In a robot vacuum's wheel drive, a compound gear turns at about 210 rpm on a fixed, hardened 2 mm pin and passes the motion between two layers of the gearbox. Heights are from the wheel's outer face. It is driven by a PA6-GF30 pinion, 12 teeth of module 0.7 with a shift of +0.3, 15.05 mm away and lying from 25.1 to 29 mm. It drives a PA6-GF30 wheel, 31 teeth of module 0.8 with a shift of −0.3, 17.2 mm away, from 17.8 to 24.1 mm, which carries 0.79 N m when blocked. Thrust faces stand at 17.55 and 28.65 mm; the upper one is 5.6 mm across, with a relief 4.2 mm across and 0.4 mm deep in its middle for the stub of a gate. The yearly need is 1,000,000, with grease for life.

Acetal slides well on a bare steel pin, and both mating gears are nylon, so no tooth meets its own plastic. A bore of 2.12 mm lets the gear turn freely, with no bush.

The centre distances give a wheel of 31 teeth and a pinion of 12. The wheel is 3.4 mm wide. The pinion is 7.4 mm long and spans the whole 6.3 mm of the driven rim. The blocked load is 0.79 / 0.0124 = 64 N, which puts about 40 MPa on the pinion's teeth. The wheel's teeth, thinned by a shift of −0.3, carry 0.79 × 12 / 31 / 0.01085 = 28 N on 3.4 mm, which puts about 48 MPa on them. Warm acetal takes about 50, so the wheel's teeth are the tight spot, with next to nothing to spare. A shift of +0.3 thickens the pinion's roots.

Both sets of teeth are injection moulded in one piece. The wheel's back has a recess 1.2 mm deep, which evens out the wall, around a hub 7.2 mm across that takes the end thrust and the ring gate.

The part in CadQuery (millimetres):

```python
"""Third gear, built upside down: z = 0 is the back of its wheel, 28.5 mm from the drive wheel's outer face, and +z runs toward that face.

THIRD_Z gives the heights as they are in the gearbox.
"""

import math
import cadquery as cq

STAGES = [(0.5, 10, 36), (0.5, 14, 34), (0.7, 12, 31), (0.8, 12, 31)]
PRESSURE_ANGLE = 20
SHIFT = 0.3  # plus on pinions, minus on wheels
BACKLASH = 0.06  # taken off the teeth of each moulded gear
ROOT_RADIUS = 0.25  # modules
THIRD_Z = (17.7, 25.1, 28.5)  # pinion below, wheel above
GEAR_BORE_D = 2.12
GEAR_HUB_D = 7.2
RECESS = 1.2
RECESS_DRAFT = 5  # degrees
LEAD_IN = 0.3


def polar(r, angle):
    return r * math.cos(math.radians(angle)), r * math.sin(math.radians(angle))


def spur_gear(module, count, shift, width):
    """An involute spur gear on z = 0, with a tooth on +x."""
    pitch_r, angle = module * count / 2, math.radians(PRESSURE_ANGLE)
    base, tip, root = pitch_r * math.cos(angle), pitch_r + module * (1 + shift), pitch_r - module * (1.25 - shift)
    involute = lambda a: math.tan(a) - a
    thick = module * (math.pi / 2 + 2 * shift * math.tan(angle)) - BACKLASH
    half = lambda r: math.degrees(thick / (2 * pitch_r) + involute(angle) - involute(math.acos(min(base / r, 1))))
    mid = base + 0.4 * (tip - base)

    outline = cq.Workplane("XY").moveTo(*polar(root, -half(base)))
    for k in range(count):
        a = k * 360 / count
        outline = (
            outline.lineTo(*polar(base, a - half(base)))
            .threePointArc(polar(mid, a - half(mid)), polar(tip, a - half(tip)))
            .lineTo(*polar(tip, a + half(tip)))
            .threePointArc(polar(mid, a + half(mid)), polar(base, a + half(base)))
            .lineTo(*polar(root, a + half(base)))
        )
        if k < count - 1:
            outline = outline.lineTo(*polar(root, a + 360 / count - half(base)))
    return (
        outline.close()
        .extrude(width)
        .edges("|Z")
        .filter(lambda e: math.hypot(e.Center().x, e.Center().y) < root + 0.001)
        .fillet(ROOT_RADIUS * module)
    )


wheel_w = THIRD_Z[2] - THIRD_Z[1]
height = THIRD_Z[2] - THIRD_Z[0]
module, _, count = STAGES[2]
pinion_module, pinion_count, _ = STAGES[3]

# The wheel of one stage on z = 0, and above it the pinion of the next
wheel = spur_gear(module, count, -SHIFT, wheel_w)
pinion = spur_gear(pinion_module, pinion_count, SHIFT, height - wheel_w).translate((0, 0, wheel_w))

# Ring recess in the back of the wheel, around the hub
recess_r = module * (count - 8.5) / 2
draft = RECESS * math.tan(math.radians(RECESS_DRAFT))
recess = (
    cq.Workplane("XZ")
    .polyline([
        (GEAR_HUB_D / 2 - draft, 0),
        (recess_r, 0),
        (recess_r - draft, RECESS),
        (GEAR_HUB_D / 2, RECESS),
    ])
    .close()
    .revolve(360, (0, 0, 0), (0, 1, 0))
)

# The pin enters at the pinion's end, where the bore has a lead-in
result = (
    wheel.union(pinion)
    .cut(recess)
    .faces(">Z")
    .workplane(origin=(0, 0, 0))
    .cskHole(GEAR_BORE_D, GEAR_BORE_D + 2 * LEAD_IN, 90)
)
```
